Behind this door a 560 kg battery rolls out sideways, so the door must swing right out of the way and lift off.

x runs back from the body's front face and z up from the floor; depth is measured inward from the skin's outer face, with which the door lies flush. The opening runs from x = 0 to 549.5 mm and z = 338.5 to 1251.5. Along its front the edge of the 3 mm front panel stands at x = 0 to 3 mm, 3 mm deep, and the door shuts over it. Leave 2.5 mm at the top, bottom and rear.

Two weld-on lift-off hinges stand at the front edge, their axis at x = -7 and 7 mm outside the skin, at z = 550 and 1170. A fixed stop plate hangs down to z = 1244 around x = 447, with its face 3 mm deep. A quarter-turn lock, 19 mm with 16 mm flats, sits at x = 447, z = 1230; its cam reaches 32 mm up behind the stop. A snap-in pull, 98 × 17 mm, goes at x = 370, z = 1236.

The chassis begins 30 mm deep. Hands open it daily. 40 a year.

The leaf is 547 × 908 mm, which leaves the 2.5 mm gaps. I cut it from 3 mm DC01 by laser, so the outline, the lock's flatted hole and the pull's slot come in one setting and need no tool.

At 3 mm its inner face meets the stop plate exactly when the outside is flush, so the door needs no packing. The top edge stays flat because it has to lap the stop by 5 mm, and a flange there would foul it.

The rear edge, which swings free, is folded in by 18 mm to stiffen it and hide the cut edge. That stays well inside the 30 mm before the chassis. The front edge is left plain for welding on the hinges, and because a flange there would foul the front panel's edge. The lock's hole is 19.4 mm with flats 16.4 mm apart, so the barrel can't turn with the key.

The model, in build123d:

```python
"""Battery door."""

from build123d import *

UP = (0, 0, 1)
SKIN = 3
DOOR_Z = (341, 1249)
DOOR_FLANGE = 18
FRONT_DOOR = (0, 547)
FRONT_LOCK_X = 447
LOCK_Z = 1230
LOCK_D = 19
LOCK_FLAT = 16
PULL, PULL_BACK, PULL_Z = (98, 17, 14), 77, 1236
RECESS = (430, 305, 70)
RECESS_AT = (280, 682)


def bent(points, thickness, radius):
    """The section of a bent sheet along its middle line, with that inside radius."""
    with BuildSketch() as section:
        with BuildLine():
            FilletPolyline(*points, radius=radius + thickness / 2)
        trace(line_width=thickness)
    return section.sketch


def door(edges, lock_x, flanged_hinge_side, window=False):
    """A door with its outside on y = 0 and its inside toward +y. The battery door is its mirror image, so its depth runs toward -y."""
    x0, x1, middle = edges[0] + SKIN / 2, edges[1] - SKIN / 2, SKIN / 2
    line = [(x0, DOOR_FLANGE), (x0, middle)] if flanged_hinge_side else [(edges[0], middle)]
    with BuildPart() as leaf:
        with BuildSketch(Plane.XY.offset(DOOR_Z[0])):
            add(bent(line + [(x1, middle), (x1, DOOR_FLANGE)], SKIN, SKIN))
        extrude(amount=DOOR_Z[1] - DOOR_Z[0], dir=UP)
        with BuildSketch(Plane.XZ):
            with Locations((lock_x, LOCK_Z)):
                Circle(LOCK_D / 2 + 0.2)
                Rectangle(LOCK_FLAT + 0.4, 2 * LOCK_D, mode=Mode.INTERSECT)
            with Locations((lock_x - PULL_BACK, PULL_Z)):
                Rectangle(PULL[0] + 0.4, PULL[1] + 0.4)
            if window:
                with Locations(RECESS_AT):
                    RectangleRounded(RECESS[0] - 2, RECESS[1] - 2, 3)
        extrude(amount=-SKIN, mode=Mode.SUBTRACT)
    return leaf.part


piece = door(FRONT_DOOR, FRONT_LOCK_X, False)

with BuildPart() as other:
    add(piece)
    mirror(about=Plane.XZ, mode=Mode.REPLACE)

result = other.part
```
